Between the legs of a crop-spraying drone we need a shelf: the battery is strapped on top, and the liquid tank hangs beneath.

Datum: the shelf's centre, x across the drone. At (±151.9, ±73) an M5 bolt passes down through a hanger 14 mm wide, the shelf, and the tank's ear. Each hanger is held to its leg clamp by one level M4 bolt at x = ±165.9, on which it can turn. The tank's 60 N hangs on the M5 bolts. The battery's 40 N rests on the shelf; both double at full thrust. Straps are 25 mm wide and run across the drone, two of them, 94 mm apart. Buyers use one pack up to 150 mm wide or two of up to 68 mm side by side.

The leg clamps' rings begin at x = ±173. Their lugs, 6 mm wide, reach in to x = ±162.4 at y = ±73. It gets splashed with spray. 500 a year, and no conductive dust in our shop.

A flat routed plate is enough, because the heavy tank hangs from the bolts, only 14 mm inside the hangers' pivots, and it is mainly the battery that bends it. I use phenolic laminate, 3 mm thick, which our router can cut safely and which doesn't conduct beside the battery.

It is 334 x 168 mm. The ends stop 6 mm short of the clamps' rings, and four notches, 10 mm wide and 5.5 mm deep, let the lugs in. The bolt holes are 5.5 mm.

Eight slots, 5 x 28 mm, suit both kinds of pack: the outer ones leave 155 mm between them, and each outer and inner pair 70.5 mm.

The slots near the middle cut the width to 112 mm. The hangers can turn, so the span is the 332 mm between their pivots. At full thrust the battery's 80 N at the centre gives 6.64 N m, and the tank's 60 N a side, 14 mm inside the pivots, adds 0.84 N m. Stress is 7.5 N m / 168 mm³ = 45 MPa, which it stands. It does sag: about 14 mm under 40 N at the centre and a full tank, less under a wide, stiff pack, and twice as much at full thrust. I accept that for a light plate.

CAD program (OpenSCAD, mm):

```openscad
// Battery plate.

$fn = 96;

CLEAR_5 = 5.5;  // clearance hole for an M5 screw
LEAN = 16.5;
STRUT_Y = 73;
SKID_X = 247;
PLATE_CLAMP_AT = 220;
PIVOT = [-18.5, 3];
HANGER_L = 14;
PIVOT_X = SKID_X + PIVOT[0] * cos(LEAN) - (PLATE_CLAMP_AT + PIVOT[1]) * sin(LEAN);
TRAY_L = 334;
TRAY_W = 168;
TRAY_T = 3;
TRAY_R = 3;
NOTCH_W = 10;  // room for the clamps' lugs
NOTCH_DEPTH = 5.5;
NOTCH_R = 2.2;
SLOT_W = 5;
SLOT_L = 28;
SLOTS = [for (y = [-47, 47], x = [-80, -4.5, 4.5, 80]) [x, y]];
TANK_BOLTS = [for (sx = [1, -1], sy = [1, -1]) [sx * (PIVOT_X - HANGER_L), sy * STRUT_Y]];

module rounded_rectangle(l, w, r) {
    offset(r = r)
        square([l - 2 * r, w - 2 * r], center = true);
}

module strap_slots(places) {
    for (p = places)
        translate(p)
            hull()
                for (side = [-1, 1])
                    translate([0, side * (SLOT_L - SLOT_W) / 2])
                        circle(d = SLOT_W);
}

module tray_outline() {
    difference() {
        rounded_rectangle(TRAY_L, TRAY_W, TRAY_R);
        for (sx = [-1, 1], sy = [-1, 1])
            translate([sx * TRAY_L / 2, sy * STRUT_Y])
                rounded_rectangle(2 * NOTCH_DEPTH, NOTCH_W, NOTCH_R);
    }
}

linear_extrude(height = TRAY_T)
    difference() {
        tray_outline();
        strap_slots(SLOTS);
        for (p = TANK_BOLTS)
            translate(p)
                circle(d = CLEAR_5);
    }
```
